The moving platform of a bench mixer carries racks of tubes on a foam pad. It circles without turning, 1.8 mm from its mean position, at up to 2,500 rpm. Positions are from its centre.

- Foam pad: 299 x 177 x 25 mm. It lies loose and must not slide off. Ware wider than the pad should be able to stand on it.
- Four legs at (±140.5, ±66), 20 mm across, each with two M4 threads 11 mm apart across the tray.
- Bearing holder under the centre: 56 mm flange, four M4 threads on a 46 mm circle, at 45 degrees.
- Fixed posts at both ends; their near faces are 156.6 mm from the centre.
- Load: 100 N downwards and 490 N sideways. Every gram of tray must also be balanced.
- Spills, and wiping with 70% ethanol.
- 1,000 a year.

Low mass comes first, since the tray shakes itself as well as its load. I use 2 mm aluminium sheet, laser-cut with four rims folded up. The rims stiffen the floor between the legs and keep the pad in place.

Inside the rims it measures 300 x 178 mm, 1 mm more than the pad each way. Outside, the length is 304 mm; with the 1.8 mm orbit, 2.8 mm remain to each post at the closest point. The rims are 19 mm high overall, so the 25 mm pad stands 8 mm above them and wide ware clears the metal.

The corners stay open and the rim ends slope back by 14 mm. This needs no welding, and liquid can run off. Alloy 5052 folds at a 2 mm inside radius. All twelve screw holes are 4.5 mm for M4, which lets the legs settle before they are tightened. The tray is powder coated.

CAD program (CadQuery, mm):

```python
"""Tray."""

from math import cos, radians, sin
import cadquery as cq

CLEAR = {3: 3.4, 4: 4.5, 5: 5.5, 6: 6.6, 8: 9}  # clearance holes, ISO 273
SMALL_M = 4
HOLDER_PCD = 46
TRAY_L = 300
TRAY_W = 178
TRAY_H = 19
TRAY_T = 2
TRAY_R = 2
TRAY_NOTCH = 14
LEGS = [(x, y) for x in (-140.5, 140.5) for y in (-66, 66)]
LEG_SCREWS = [(0, -5.5), (0, 5.5)]


def ring_of(diameter, count, start=0):
    """Evenly spaced places on a pitch circle."""
    angles = [radians(start + 360 * i / count) for i in range(count)]
    return [(diameter / 2 * cos(a), diameter / 2 * sin(a)) for a in angles]


def shifted(places, by):
    return [(x + by[0], y + by[1]) for x, y in places]


HOLDER_SCREWS = ring_of(HOLDER_PCD, 4, 45)
LEG_HOLES = [place for leg in LEGS for place in shifted(LEG_SCREWS, leg)]

bend = TRAY_R + TRAY_T


def channel(length, width):
    """A bent channel along X, its walls notched at both ends."""
    half = length / 2 - TRAY_R
    inside = (
        cq.Workplane("XY", origin=(0, 0, TRAY_T))
        .box(2 * half, width, 4 * TRAY_H - 2 * TRAY_T, centered=(True, True, False))
        .edges("|X")
        .fillet(TRAY_R)
    )
    side = (
        cq.Workplane("XZ")
        .polyline([(-half, 0), (half, 0), (half, bend), (half - TRAY_NOTCH, TRAY_H), (TRAY_NOTCH - half, TRAY_H), (-half, bend)])
        .close()
        .extrude(width, both=True)
    )
    return (
        cq.Workplane("XY")
        .box(2 * half, width + 2 * TRAY_T, 4 * TRAY_H, centered=(True, True, False))
        .edges("|X")
        .fillet(bend)
        .cut(inside)
        .intersect(side)
    )


# two crossed channels leave the corners open
tray = channel(TRAY_L, TRAY_W).union(
    channel(TRAY_W, TRAY_L).rotate((0, 0, 0), (0, 0, 1), 90)
)
screws = (
    cq.Workplane("XY")
    .pushPoints(LEG_HOLES + HOLDER_SCREWS)
    .circle(CLEAR[SMALL_M] / 2)
    .extrude(TRAY_H, both=True)
)

result = tray.cut(screws)
```
